A sheet-metal control box rides on a robot gripper, and its lid has to keep out dust and splashes. Design the seal between them. The datum is the centre of the lid.

The box's rim is the bare edge of its folded walls, 380 x 225 mm outside and 1.9 mm thick. The lid is a shallow tray, 386 x 231 mm inside, with a 2 mm radius where its sides fold up. Four posts, 10 mm across the flats, stand at x ±165, y ±88. They stop the lid so that its inner face is 1.7 mm from the rim.

The seal must stay in the lid when a fitter takes it off. The hall is at 5 to 45 °C, with some oil about. One per robot, 300 a year.

The seal is soft closed-cell NBR sponge, 3 mm thick. The posts set the gap at 1.7 mm, so it is squeezed by 1.3 mm, or 43 %. Tightening the screws further can't crush it.

A solid 2 mm sheet would be squeezed by only 0.3 mm, which is too small to rely on. The box's folded walls are 90 mm high and can easily come out 0.3 mm low, which would use up all of it and leave the rim unsealed. With the sponge, a wall 0.3 mm low still leaves 1 mm.

I choose NBR because of the oil, cut as one closed frame from flat sheet. There are no joints at the corners to leak.

The frame is 382 x 227 mm outside. It reaches 1 mm beyond the rim and stays about 2 mm inside the lid's walls, so it lies flat and doesn't climb the fold. Inside it is 364 x 209 mm and clears the posts. The lid's screws go into those posts, so their four holes lie inside the frame and the gasket doesn't seal them. Each screw needs a rubber-faced sealing washer under its head, or splashes can creep in along the thread. I ask the lid's designer for four of them, for M6, 16 mm across, at most 3 mm thick and faced with NBR. The 12 mm screws then still reach 7 mm into the posts.

The strip is therefore 9 mm wide, though the rim presses on only 1.9 mm. The rest gives the glue enough surface to hold the gasket in the lid, and allows for a lid that sits slightly off centre.

The part in CadQuery (millimetres):

```python
"""Control gasket."""

import cadquery as cq

GASKET_T = 3  # soft closed-cell NBR sponge, before it is squeezed
CONTROL_BOX = (380, 225, 90.2)

w, h, _ = CONTROL_BOX
window = (
    cq.Workplane("XY")
    .rect(w - 16, h - 16)
    .extrude(GASKET_T)
    .edges("|Z")
    .fillet(4)
)
gasket = (
    cq.Workplane("XY")
    .rect(w + 2, h + 2)
    .extrude(GASKET_T)
    .edges("|Z")
    .fillet(2)
    .cut(window)
)

result = gasket
```
